This wheel drives a rover's rubber track straight from a gearmotor. From the motor's mounting face, a 3 mm plate covers the first part of the shaft, the shaft ends at 13 mm and the track's middle runs at 19 mm. The shaft is 5.5 mm across with two flats 3.7 mm apart, and has an M2.5 thread in its end. The track has a 1.5 mm band with inner teeth 0.6 mm high. Their pitch is 2.077 mm on a circle of 59.5 mm, in the middle of the band. Its guide lugs leave 8.6 mm between them. Peak torque is 0.21 N m, and a hand leaning on the rover can put 73 N on one wheel. Pupils also bolt things to the wheel, with M4 on an 8 mm grid. Output is 40,000 a year, for dry indoor floors.

A circle of 59.5 mm at 2.077 mm pitch gives 90 teeth and, half a band further in, a tip radius of 29 mm. At 40,000 a year teeth this fine are moulded. Acetal suits them, as it is tough and slides well on rubber. The wheel is 8 mm wide, to run between the lugs.

The shaft ends 2 mm short of the wheel's inner side, so a 10 mm hub reaches back over it. The hub grips the flats over about 7 mm, where peak torque presses with about 11 MPa, and stops 2 mm from the plate. One M2.5 screw, sunk in the front, holds the wheel.

The web is 2 mm thick, with a raised ring round each of its 16 grid holes. The four places of the grid next to the hub have no hole. Rings there would merge with the hub into a thick lump, and a bolt wouldn't fit either: behind the web the hub stands 0.5 mm in the way of a 7 mm M4 nut. Pupils bolt to the 16.

The model, in FreeCAD:

```python
"""Drive wheel. z = 0 is its middle, 19 mm from the motor's mounting face, and z points away from the motor."""

import math
import FreeCAD as App
import Part
from FreeCAD import Vector

grid = 8
hole_d = 4.1  # M4 clearance
draft = 1
wheel_r = 29
wheel_w = 8
wheel_ring_d = 6.8
wheel_teeth = 90
track_x = 89  # from the rover's middle to the track's
side_x = 70  # from the rover's middle to the motor's mounting face
hub_d = 10
hub_l = 14  # from the drive wheel's middle to its hub's end
shaft_d, shaft_flats, shaft_l = 5.5, 3.7, 13


def sin(a):
    return math.sin(math.radians(a))


def cos(a):
    return math.cos(math.radians(a))


def pin(d, z0, z1, taper=draft):
    """A drafted round from z0, where it is d across, narrowing toward z1."""
    length = abs(z1 - z0)
    end_r = d / 2 - length * math.tan(math.radians(taper))
    return Part.makeCone(d / 2, end_r, length, Vector(0, 0, z0), Vector(0, 0, z1 - z0))


def lead_in(d, z, inward):
    """The chamfer at the mouth of a bore that runs up (1) or down (-1) from z."""
    return pin(d + 0.8, z, z + inward * 1.4, taper=45)


def wheel_blank():
    """Toothed rim, central web, and a ring round each hole of the grid. The four places next to the hub have no hole: a nut wouldn't clear it."""
    rim, web = 2.7, 2
    step = 360 / wheel_teeth
    tooth = [(wheel_r, -0.17), (wheel_r, 0.17), (wheel_r - 0.7, 0.3), (wheel_r - 0.7, 0.7)]
    holes = [(i * grid, j * grid) for i in range(-2, 3) for j in range(-2, 3) if 1 < i * i + j * j < 8]
    points = [Vector(r * cos((k + f) * step), r * sin((k + f) * step), -wheel_w / 2) for k in range(wheel_teeth) for r, f in tooth]
    blank = Part.Face(Part.makePolygon(points + points[:1])).extrude(Vector(0, 0, wheel_w))

    # the hub and the rings stay at full width
    kept = [Part.makeCylinder(hub_d / 2, 4 * wheel_w, Vector(0, 0, -2 * wheel_w))]
    kept += [Part.makeCylinder(wheel_ring_d / 2, 4 * wheel_w, Vector(x, y, -2 * wheel_w)) for x, y in holes]
    for side in (1, -1):
        pocket = Part.makeCylinder(wheel_r - rim, wheel_w, Vector(0, 0, side * web / 2), Vector(0, 0, side))
        blank = blank.cut(pocket.cut(kept))
    return blank.cut([Part.makeCylinder(hole_d / 2, 2 * wheel_w, Vector(x, y, -wheel_w)) for x, y in holes])


def motor_shaft_section(more=0):
    r = (shaft_d + more) / 2
    y = (shaft_flats + more) / 2
    x = math.sqrt(r * r - y * y)
    edges = [
        Part.Arc(Vector(x, -y, 0), Vector(r, 0, 0), Vector(x, y, 0)).toShape(),
        Part.LineSegment(Vector(x, y, 0), Vector(-x, y, 0)).toShape(),
        Part.Arc(Vector(-x, y, 0), Vector(-r, 0, 0), Vector(-x, -y, 0)).toShape(),
        Part.LineSegment(Vector(-x, -y, 0), Vector(x, -y, 0)).toShape(),
    ]
    return Part.Face(Part.Wire(edges))


hub_floor = side_x + shaft_l - track_x
hub_seat = hub_floor + 4


def hub_recess():
    return pin(6.4, hub_seat, wheel_w, taper=-draft)


part = wheel_blank().fuse(pin(hub_d, -wheel_w / 2, -hub_l)).removeSplitter()
part = part.cut(motor_shaft_section(0.1).translated(Vector(0, 0, hub_floor)).extrude(Vector(0, 0, -hub_l)))
part = part.cut(hub_recess()).cut(lead_in(shaft_d + 0.1, -hub_l, 1))
part = part.cut(Part.makeCylinder(1.35, 2 * hub_l, Vector(0, 0, -hub_l)))

result = part.removeSplitter()
Part.show(result)
```
